An extending table has two-stage wooden slides. This bar belongs to one half and guides a floating middle bar beside it. Make 120 a year.

Datum: y = 0 at the split, positive into its own half; z = 0 at the tabletop's underside.

- Own top: a channel 1 mm deep, to y = 318; one 5 × 75 screw from below at y = 20.
- Own bearer: upper face at z = −60, y = 192 to 322; two 5 × 75 screws from below at y = 208 and 242.
- End rails: inner faces at y = ±308 when shut.
- Other half: the same channel and bearer, at −y when shut.
- Cross tie: joins the middle bars and passes under your bar; upper face at z = −59, y = −30 to 30 when shut, moving toward −y as the table opens.
- Middle bar: 1.5 mm to the side, 59 mm high, with a dovetail groove 10 deep, 25 wide at its floor, flanks at 82°. Keys 140 mm long run in facing grooves. One is fixed in your bar at its leading end by two 4 × 40 screws and must be removable.
- The insert lies on the free length at z = 0.

Travel is 332 mm; keep a third engaged. A key pushes up to 2.1 kN, and bending reaches 204 Nm. Beyond its own seats the bar must run clear.

The end rails leave 616 mm, so the bar is 612 mm long. After 332 mm of travel, 280 mm stays engaged, which is 46 %.

It is beech, 34 mm wide. Where it seats it is 61 mm high and fills the space between channel and bearer. The free length is relieved to 58 mm: its upper face drops to z = 0 to carry the insert, and its underside clears the other half's bearer by 2 mm and the cross tie by 1 mm. Short ramps join the levels.

One side has a dovetail groove matching the middle bar's, cut right through. That leaves a 24 mm web, and the long screws run up its middle. With 204 Nm the bar sees about 11 MPa.

The key's two screws enter from the plain face at the leading end, so they can be undone. They sit 3 mm above mid-height, which means the key fits only one way up.

The bar is sawn, then relieved and grooved lying on its plain face, and drilled in a jig.

The part in FreeCAD (millimetres):

```python
"""Fixed bar. y = 0 is at the split; z = 0 is at mid-height, 29.5 below the tabletop's underside."""

from math import radians, tan

import FreeCAD as App
import Part
from FreeCAD import Vector

FRAME_Y = 330
APRON_H = 100
LAP = 8
BEARER_W = 130
BEARER_T = 40
BAR_L = 612
BAR_W = 34
BAR_RELIEF = 1
RAMP = 10
BAR_H = APRON_H - BEARER_T + BAR_RELIEF
PAD_Y = FRAME_Y - LAP - BEARER_W
GROOVE_W, GROOVE_DEPTH, GROOVE_ANGLE = 25, 10, 82
BAR_SCREW_X, TOP_SCREW_Y, BEARER_SCREW_YS = -GROOVE_DEPTH / 2, 20, (208, 242)
KEY_L = 140
KEY_SCREW_PITCH = 70
KEY_SCREW_Z = 3
KEY_Y = (BAR_L - KEY_L) / 2
KEY_SCREW = (4, 40)
LONG_SCREW = (5, 75)
PILOT, CLEAR = {3: 2.1, 4: 2.8, 5: 3.5, 10: 7}, {3: 3.2, 4: 4.5, 5: 5.5, 10: 11}


def pilot_depth(screw, through):
    """A pilot hole ends 1 beyond the tip of a screw that has passed through so much."""
    return screw[1] - through + 1


def dovetail(side, width):
    """Section of a slide bar's groove, in its +x or -x face."""
    mouth = GROOVE_W / 2 - GROOVE_DEPTH / tan(radians(GROOVE_ANGLE))
    face, floor = side * width / 2, side * (width / 2 - GROOVE_DEPTH)
    return [(face, -side * mouth), (face, side * mouth), (floor, side * GROOVE_W / 2), (floor, -side * GROOVE_W / 2)]


def fixed_bar_outline():
    """Side view as (y, z): pads bear on its own top half and bearer, the rest runs clear."""
    end, high = BAR_L / 2, BAR_H / 2
    return [(-end, 2 * BAR_RELIEF - high), (PAD_Y - RAMP, 2 * BAR_RELIEF - high), (PAD_Y, -high), (end, -high),
            (end, high), (RAMP, high), (0, high - BAR_RELIEF), (-end, high - BAR_RELIEF)]


def key_screw_places(y):
    """They stand above the middle, so that a key goes in one way only."""
    return [(KEY_SCREW_Z, y + end * KEY_SCREW_PITCH / 2) for end in (-1, 1)]


def prism(points, direction):
    """Closed polygon through the points, extruded."""
    return Part.Face(Part.makePolygon(points + points[:1])).extrude(direction)


def countersunk(screw, length, place, direction):
    """Clearance hole with a 90 degree countersink at its start."""
    shank = Part.makeCylinder(CLEAR[screw[0]] / 2, length, place, direction)
    head = Part.makeCone(screw[0], 0, screw[0], place, direction)
    return shank.fuse(head)


groove = prism([Vector(x, -BAR_L / 2, z) for x, z in dovetail(1, BAR_W)], Vector(0, BAR_L, 0))

bar = prism([Vector(-BAR_W / 2, y, z) for y, z in fixed_bar_outline()], Vector(BAR_W, 0, 0)).cut(groove)

# Top screw, from below
place = Vector(BAR_SCREW_X, TOP_SCREW_Y, 2 * BAR_RELIEF - BAR_H / 2)
bar = bar.cut(countersunk(LONG_SCREW, BAR_H, place, Vector(0, 0, 1)))

# Key screws, from the back into the groove
for z, y in key_screw_places(-KEY_Y):
    bar = bar.cut(countersunk(KEY_SCREW, BAR_W, Vector(-BAR_W / 2, y, z), Vector(1, 0, 0)))

# Pilots for the bearer screws
for y in BEARER_SCREW_YS:
    bar = bar.cut(Part.makeCylinder(PILOT[LONG_SCREW[0]] / 2, pilot_depth(LONG_SCREW, BEARER_T),
                                    Vector(BAR_SCREW_X, y, -BAR_H / 2)))

result = bar
Part.show(result)
```
